In an electric cylinder this part passes the screw's thrust, 3.39 kN continuous and 10.15 kN peak either way, from its bearings to the barrel. Positions run forwards from the coupling housing's end face, which has a 39 mm seat 3.5 mm deep and M4 screws at (±9, ±22). The 52 mm square barrel starts at 28 mm, with a 44 mm seat 7.5 mm deep and M6 threads at (±19, ±19). Two 3 mm dowels clock the block: one stands 3 mm out of the housing at (-23, -10), the other 3 mm out of the barrel at (10, 23). The bearing pair, 32 mm across, lies between 5 and 25 mm, and a ring threaded M34 x 1 presses on its rear. In front come a 24 x 4 mm dust seal from 27 mm and a barbed stop ring, 36 mm across, with its base at 31.5 mm. Dust must stay out of the barrel. 500 a year.

Bearing seat, ring thread and rear spigot are turned in one chucking from 6061-T6, so that screw and coupling run in line. The front spigot and the face at 28 mm line the screw up with the barrel, so they are turned next, on a mandrel in the bearing seat, and run true to it within 0.02 mm. The square and the holes are milled afterwards.

In a pull, the bearings press on a shoulder at 25 mm. In a push, the ring's thread holds them: about 4.1 mm of full thread bears 10,150 / 319 = 32 MPa in shear. About a third of that thread lies in the 38.95 mm spigot, whose wall is only 2.5 mm. It bears at most 36 MPa along the axis and roughly 90 round it, so the thread's mouth is the place to watch in a proof test.

Four M6 screws, sunk 6.5 mm from the rear, carry 2.5 kN each in a push. The front spigot, 43.95 x 7 mm, has an O-ring groove outside and the seats for dust seal and stop ring inside.

CAD program (FreeCAD, mm):

```python
"""Bearing block."""

import FreeCAD as App
import Part
from FreeCAD import Vector

BLOCK_L = 28
LEAD_IN, EDGE = 0.5, 0.3  # chamfers at seats and spigots; at small bores and free edges
SLIP = 0.05
TIGHT = 0.02  # onto a hole that a dowel slips into
AIR = 0.5  # how far the bearings stand out of their seat, and how deep the relief in front of them is
PITCH = {2: 0.4, 2.5: 0.45, 3: 0.5, 4: 0.7, 5: 0.8, 6: 1}
CLEAR = {2: 2.4, 2.5: 2.8, 3: 3.4, 4: 4.5, 5: 5.5, 6: 6.6}
SINK = {2: 4, 2.5: 5, 3: 6.5, 4: 8, 5: 9, 6: 11}  # counterbores for ISO 4762 heads
BSA201_OUTSIDE, BSA201_WIDTH = 32, 10
DUST_SEAL_D = 24
CORD_DEPTH = 1.25
CORD_GROOVE = 2
CORD_AT = 2.5
DOWEL_D, DOWEL_L, DOWEL_IN, DOWEL_TIP = 3, 8, 5, 0.7  # ISO 8734; how deep it is pressed in; room under the reamer
DOWEL_SLIP = (DOWEL_D + TIGHT, DOWEL_L - DOWEL_IN + 1)
REAR_DOWEL = (10, 23)
BLOCK_DOWEL = (-23, -10)
UP = Vector(0, 0, 1)
DOWN = Vector(0, 0, -1)


def pinwheel(x, y):
    """A place and its three quarter turns."""
    return [(x, y), (-y, x), (-x, -y), (y, -x)]


BLANK_D = 82  # the round blank, from which the square is milled
CORNER_CUT = 5
HOUSING_SEAT_D = 39
HOUSING_SPIGOT_H = 3
HOUSING_THREAD = 10
HOUSING_HOLES = [(x * 9, y * 22) for x in (-1, 1) for y in (-1, 1)]
BARREL_W = 52
BARREL_BOLT = 19
BARREL_HOLES = pinwheel(BARREL_BOLT, BARREL_BOLT)
BARREL_SEAT_D = 44
BARREL_SPIGOT_H = 7
BARREL_SINK = 6.5
CORD_ROOT = BARREL_SEAT_D - 2 * CORD_DEPTH
STOP_D = 36
STOP_SUNK = 3.5
STOP_PLAY = 0.1
BARB, BARB_FROM, BARB_TO = 0.5, 0.2, 2.2  # a stop ring's barb, and its groove above the floor of the seat
BARB_GROOVE_D = STOP_D + 2 * (BARB + STOP_PLAY)
THRUST_AT, THRUST_RELIEF_D, BLOCK_LIP_D, DUST_SEAL_AT = 5, 26, 22, 27
THRUST_TO = THRUST_AT + 2 * BSA201_WIDTH
LOCK_PITCH = 1
LOCK_RUN_OUT = 1.6 * LOCK_PITCH
RETAINER_D = 34
RETAINER_THREAD_TO = THRUST_AT + AIR - LOCK_RUN_OUT
# outside, inside, grooves
BEARING_BLOCK = (
    [(HOUSING_SEAT_D - SLIP, -HOUSING_SPIGOT_H, LEAD_IN), (HOUSING_SEAT_D - SLIP, 0), (BLANK_D, 0), (BLANK_D, BLOCK_L), (BARREL_SEAT_D - SLIP, BLOCK_L), (BARREL_SEAT_D - SLIP, BLOCK_L + BARREL_SPIGOT_H, LEAD_IN)],
    [(RETAINER_D, -HOUSING_SPIGOT_H, EDGE), (RETAINER_D, RETAINER_THREAD_TO), (RETAINER_D - LOCK_PITCH, RETAINER_THREAD_TO), (RETAINER_D - LOCK_PITCH, THRUST_AT + AIR),
     (BSA201_OUTSIDE, THRUST_AT + AIR, EDGE), (BSA201_OUTSIDE, THRUST_TO), (THRUST_RELIEF_D, THRUST_TO), (THRUST_RELIEF_D, THRUST_TO + AIR), (BLOCK_LIP_D, THRUST_TO + AIR),
     (BLOCK_LIP_D, DUST_SEAL_AT), (DUST_SEAL_D, DUST_SEAL_AT), (DUST_SEAL_D, BLOCK_L + BARREL_SPIGOT_H - STOP_SUNK, LEAD_IN),
     (STOP_D, BLOCK_L + BARREL_SPIGOT_H - STOP_SUNK), (STOP_D, BLOCK_L + BARREL_SPIGOT_H, EDGE)],
    [(CORD_ROOT, BARREL_SEAT_D - SLIP, BLOCK_L + CORD_AT, BLOCK_L + CORD_AT + CORD_GROOVE),
     (BARB_GROOVE_D, STOP_D, *(BLOCK_L + BARREL_SPIGOT_H - STOP_SUNK + z for z in (BARB_FROM, BARB_TO)))])


def polygon(points):
    """A face with the given corners."""
    return Part.Face(Part.makePolygon([*points, points[0]]))


def turned(face):
    """A half section in the XZ plane, turned about Z."""
    return face.revolve(Vector(0, 0, 0), UP, 360)


def half_section(outside, inside, grooves):
    """The half section of a turned shape, in the XZ plane."""
    corners = [*outside, *reversed(inside)]
    places = [Vector(corner[0] / 2, 0, corner[1]) for corner in corners]
    points = []
    for i, (corner, place) in enumerate(zip(corners, places)):
        if len(corner) > 2:
            # a chamfered corner: one point on each of its two edges
            for other in (places[i - 1], places[(i + 1) % len(places)]):
                points.append(place + (other - place).normalize() * corner[2])
        else:
            points.append(place)
    section = polygon(points)
    for root, mouth, start, end in grooves:
        depth = abs(root - mouth) / 2
        low, high = mouth / 2 - depth, mouth / 2 + depth
        groove = polygon([Vector(low, 0, start), Vector(high, 0, start), Vector(high, 0, end), Vector(low, 0, end)])
        section = section.cut(groove).Faces[0]
    return section


def drilled_at(room, points, z, way):
    """The rooms of holes in a face at z that looks along way."""
    turn = App.Rotation(UP, way)
    return [room.transformed(App.Placement(Vector(x, y, z), turn).toMatrix()) for x, y in points]


def hole_room(points):
    """The room of a round hole, from its half section's (r, z) corners."""
    return turned(polygon([Vector(r, 0, z) for r, z in points]))


def bolt_hole(d, sink):
    """The room of a counterbored through hole, from its mouth down."""
    r, head, depth = CLEAR[d] / 2, SINK[d] / 2, 2 * BLOCK_L
    return hole_room([(0, 0), (0, -depth), (r, -depth), (r, -sink), (head, -sink), (head, 0)])


def core_depth(d, thread):
    """How deep the tap drill's full diameter goes under a blind thread."""
    return thread + 2 * PITCH[d]


def blind_thread(d, thread):
    """The room of a blind tapped hole, from its mouth down."""
    core, depth = (d - PITCH[d]) / 2, core_depth(d, thread)
    return hole_room([(0, 0), (0, -depth), (core, -depth), (core, -thread), (d / 2, -thread), (d / 2, 0)])


def dowel_hole(d, depth):
    """The room of a reamed dowel hole with its lead-in, from its mouth down."""
    r, core = d / 2, DOWEL_D / 2 - 0.1
    return hole_room([(0, 0), (0, -depth - DOWEL_TIP), (core, -depth - DOWEL_TIP), (core, -depth), (r, -depth), (r, -EDGE), (r + EDGE, 0)])


def cut_square(width, z):
    """The block's outline at z: a square with its corners cut off."""
    a = width / 2
    b = a - CORNER_CUT
    corners = [(a, -b), (a, b), (b, a), (-b, a), (-a, b), (-a, -b), (-b, -a), (b, -a)]
    return polygon([Vector(x, y, z) for x, y in corners])


block = turned(half_section(*BEARING_BLOCK))
block = block.common(cut_square(BARREL_W, -2 * BLOCK_L).extrude(UP * (4 * BLOCK_L)))
block = block.cut(drilled_at(bolt_hole(6, BARREL_SINK), BARREL_HOLES, 0, DOWN))
block = block.cut(drilled_at(blind_thread(4, HOUSING_THREAD), HOUSING_HOLES, 0, DOWN))
dowel_room = dowel_hole(*DOWEL_SLIP)
block = block.cut(drilled_at(dowel_room, [BLOCK_DOWEL], 0, DOWN) + drilled_at(dowel_room, [REAR_DOWEL], BLOCK_L, UP))

result = block
Part.show(result)
```
